Inside a robot's wrist, eight M3 screws clamp the thin steel cup of a strain wave gear to the tool flange. The cup comes with Ø4.5 holes, but the flange has room only for M3, so the heads, 5.5 mm across and 3 mm high, hardly cover the holes. Something has to go under them.

Measured from the inner face of the cup's boss: the boss is Ø27, with its eight holes on a Ø19.5 circle. The flange's Ø11 spigot ends 0.2 mm below that face. A retaining clip on the input shaft turns 5 mm above it, and the heads must stay clear of it. Each screw is tightened to 2 N m and has to hold through torque reversals of 23 N m. The space is full of grease. 300 a year.

Tightened to 2 N m, an M3 pulls with roughly 2 / (0.2 × 0.003) = 3.3 kN. Its head bears on a face that may be as small as Ø5.07. Straight on a Ø4.5 hole that leaves 4.3 mm², pressed at about 780 MPa. A ring with Ø3.4 holes raises the area to 11.1 mm² and brings the pressure down to about 300 MPa.

One ring for all eight screws is also easier to place inside the cup than eight loose washers. Height is scarce: of the 5 mm below the clip the heads take 3. A ring 1 mm thick leaves 1 mm of running clearance.

It is laser-cut from C45, tumbled free of burrs, and blackened. The outside matches the boss at Ø27, which leaves 2 mm of metal outside the holes. The bore is Ø9.

The part in FreeCAD (millimetres):

```python
"""Clamp ring."""

import math
import FreeCAD as App
import Part
from FreeCAD import Vector


def polar(r, angle):
    return Vector(r * math.cos(math.radians(angle)), r * math.sin(math.radians(angle)), 0)


def ring(pcd, count, start=0):
    return [polar(pcd / 2, start + 360 * k / count) for k in range(count)]


CLEAR = {3: 3.4, 4: 4.5, 5: 5.5, 6: 6.6, 8: 9, 10: 11, 12: 13.5}
SET_BOSS = 27
SET_OUT_PCD = 19.5
SET_SCREWS = ring(SET_OUT_PCD, 8, 22.5)
CLAMP_RING_T = 1  # thin, so that the screw heads in the cup stay clear of the circlip's lugs


def plate(blank, thickness, *holes):
    """A flat piece; each of holes is a diameter and its places."""
    cutters = [
        Part.makeCylinder(d / 2, thickness + 2, place - Vector(0, 0, 1))
        for d, places in holes
        for place in places
    ]
    return blank.cut(cutters)


disc = Part.makeCylinder(SET_BOSS / 2, CLAMP_RING_T)
result = plate(disc, CLAMP_RING_T, (9, [Vector(0, 0, 0)]), (CLEAR[3], SET_SCREWS))
Part.show(result)
```
